This end plate of an air slide holds the tube and two guide shafts and bolts to the machine bed. Sizes are in mm: x from the middle, z from the bed, y outward from the inner face.

- Bed screws: x ±25, y 8; M6 from above or M8 from below.
- Tube spigot: 25 diameter at x 0, z 28, standing 5 deep. Air reaches it through a 1/8 NPT port in the outer face.
- Solid shaft: 16 diameter at x -45, z 23, seated 2.5 deep, its end tapped M8.
- Hollow shaft: 16 diameter at x 45, z 23, ending at y 16.5 with its own air port. Its length isn't matched to the solid one; hold it without play.
- Absorber at x -44 and stop bolt at x 44, z 43: both M14 x 1.5; 814 N and 344 N.
- Switch rail against the side at x 65: M3 at y 3, z 38.75.
- Tooling passes at z 54.
- Proof pressure 1.05 MPa; 2,000 a year.

The plate is a plain block with holes from five sides, so I mill it from 6061-T6 bar and anodise it. It is 16.5 mm thick, flush with the hollow shaft's port. Behind the 5 mm spigot seat, 11.5 mm remains, enough for 8.5 mm of taper thread. At 53 mm high it stays 1 mm under the tooling.

The solid shaft sits on a shoulder, and its M8 screw head sinks in a counterbore over a 5.7 mm web. A second shoulder would fight the first, so the hollow shaft passes through a plain bore. A 1 mm slit runs from that bore to the side, and an M6 screw from above closes it. The screw is free down to the slit and threaded below.

Each bed hole is 6.8 mm: clearance for M6, with a counterbore that hides the head, and the tap drill for 10 mm of M8 thread from below. The M3 thread starts 2 mm down, so that its short screw can stretch.

The part in CadQuery (millimetres):

```python
"""Port plate. Here y runs inward from the outer face, so the inner face, the brief's datum, lies at y = 16.5."""

import cadquery as cq

BORE, STROKE = 25, 140
TUBE_Z = 28
SHAFT_SEAT_D, SHAFT_X, SHAFT_Z = 16, 45, 23
PLATE_W = 130
PLATE_H = 53
PORT_T = 16.5
BLOCK_L = 86
END_GAP = 1  # carriage to plate, on the stop bolt
SPAN = BLOCK_L + STROKE + 2 * END_GAP
EDGE = 0.3
CORE = {3: 2.5, 6: 5, 8: 6.8}  # tap drills of ISO coarse threads
MOUNT_X = 25
MOUNT_Y = 8.5
MOUNT_BORE_D, MOUNT_BORE_DEPTH = 11, 6.5  # takes the head of ISO 4762 M6
MOUNT_M, MOUNT_THREAD = 8, 10  # from below
STOP_X = 44
STOP_Z = 43
STOP_M = 14
PORT_Z = 36
NPT_PITCH, NPT_TAPER, NPT_GAUGE_D, NPT_HEIGHT = 25.4 / 27, 1 / 16, 9.49, 0.65  # 1/8-27 NPT, ASME B1.20.1: E1 at the face, height 0.63 to 0.75
NPT_D, NPT_CORE = NPT_GAUGE_D + NPT_HEIGHT, NPT_GAUGE_D - NPT_HEIGHT
NPT_DEPTHS, NPT_DRILL = [turns * NPT_PITCH for turns in (0, 3, 6, 9)], 8.2  # nine full turns, of which a fitting takes six
NPT_THREAD = NPT_DEPTHS[-1]
NPT_BORED = (NPT_CORE - NPT_DRILL) / NPT_TAPER
SPIGOT_SEAT, SHAFT_SEAT = 5, 2.5  # depths
END_CLEAR = 9
END_BORE_D = 13.5
END_WEB = 5.7
CLAMP_X, CLAMP_Y, SLIT_W = 58, 8, 1
CLAMP_M = 6
CLAMP_CLEAR = 6.4
CLAMP_BORE_D = 10.5
CLAMP_BORE_DEPTH = 6.2
CLAMP_THREAD, CLAMP_DRILLED = 43, 46  # from the top
RAIL_Y = 6
RAIL_L = SPAN + 23
CHANNEL_Z = 38.75
RAIL_M = 3
RAIL_CLEAR = 3.4
RAIL_THREAD = 7.5
RAIL_DRILLED = 8.5
RAIL_RELIEF = 2  # clearance bore ahead of each thread: the M3 screw stretches over 3.3 and engages 4.7
RAIL_HOLES = (7.5, RAIL_L - 7.5)

plate = (
    cq.Workplane("XY")
    .box(PLATE_W, PORT_T, PLATE_H, centered=(True, False, False))
    .edges("not |Y")
    .chamfer(EDGE)
)

# Mounting holes: threads from below, head bores from above
plate = (
    plate.faces("<Z")
    .workplane(origin=(0, 0, 0))
    .pushPoints([(-MOUNT_X, -MOUNT_Y), (MOUNT_X, -MOUNT_Y)])
    .cboreHole(CORE[MOUNT_M], MOUNT_M, MOUNT_THREAD, PLATE_H)
    .faces(">Z")
    .workplane(origin=(0, 0, 0))
    .pushPoints([(-MOUNT_X, MOUNT_Y), (MOUNT_X, MOUNT_Y)])
    .hole(MOUNT_BORE_D, MOUNT_BORE_DEPTH)
    .faces("<Z or >Z")
    .edges("%CIRCLE")
    .chamfer(EDGE)
)

# From the outer face: stop threads, bore for the hollow shaft, and screw hole of the solid shaft
plate = (
    plate.faces("<Y")
    .workplane(origin=(0, 0, 0))
    .pushPoints([(-STOP_X, STOP_Z), (STOP_X, STOP_Z)])
    .hole(STOP_M)
    .pushPoints([(SHAFT_X, SHAFT_Z)])
    .hole(SHAFT_SEAT_D)
    .pushPoints([(-SHAFT_X, SHAFT_Z)])
    .cboreHole(END_CLEAR, END_BORE_D, PORT_T - SHAFT_SEAT - END_WEB, PORT_T)
)

# From the inner face, where local x runs towards -x: the seats of spigot and solid shaft
plate = (
    plate.faces(">Y")
    .workplane(origin=(0, 0, 0))
    .pushPoints([(0, TUBE_Z)])
    .hole(BORE, SPIGOT_SEAT)
    .pushPoints([(SHAFT_X, SHAFT_Z)])
    .hole(SHAFT_SEAT_D, SHAFT_SEAT)
    .faces("<Y or >Y")
    .edges("%CIRCLE")
    .chamfer(EDGE)
)

# A 1/8 NPT port: thread and core narrow 1 in 16, and the core runs out into the drilled hole
plate = (
    plate.faces("<Y")
    .workplane(origin=(0, 0, 0))
    .pushPoints([(0, PORT_Z)])
    .cskHole(NPT_DRILL, NPT_D + 2 * EDGE, 90, PORT_T)  # it opens into the spigot's seat
)
for d, depth in ((NPT_D, NPT_THREAD), (NPT_CORE, NPT_BORED)):
    cone = cq.Solid.makeCone(
        d / 2, (d - depth * NPT_TAPER) / 2, depth, cq.Vector(0, 0, PORT_Z), cq.Vector(0, 1, 0)
    )
    plate = plate.cut(cq.Workplane(obj=cone))

# A tapped hole that starts below a clearance bore, so that its screw stretches over more than a diameter
rail_hole = (RAIL_Y + RAIL_HOLES[0], CHANNEL_Z)
plate = (
    plate.faces(">X")
    .workplane(origin=(0, 0, 0))
    .pushPoints([rail_hole])
    .cboreHole(RAIL_M, RAIL_CLEAR, RAIL_RELIEF, RAIL_THREAD)
    .pushPoints([rail_hole])
    .hole(CORE[RAIL_M], RAIL_DRILLED)
    .faces(">X")
    .edges("%CIRCLE")
    .chamfer(EDGE)
)

# Slit clamp for the hollow shaft
slit = (
    cq.Workplane("XY")
    .box(PLATE_W / 2 - SHAFT_X, PORT_T, SLIT_W, centered=(False, False, True))
    .translate((SHAFT_X, 0, SHAFT_Z))
)
plate = (
    plate.cut(slit)
    .faces(">Z")
    .workplane(origin=(0, 0, 0))
    .pushPoints([(CLAMP_X, CLAMP_Y)])
    .cboreHole(CLAMP_CLEAR, CLAMP_BORE_D, CLAMP_BORE_DEPTH, PLATE_H - SHAFT_Z)
    .pushPoints([(CLAMP_X, CLAMP_Y)])
    .hole(CLAMP_M, CLAMP_THREAD)
    .pushPoints([(CLAMP_X, CLAMP_Y)])
    .hole(CORE[CLAMP_M], CLAMP_DRILLED)
)

result = plate
```
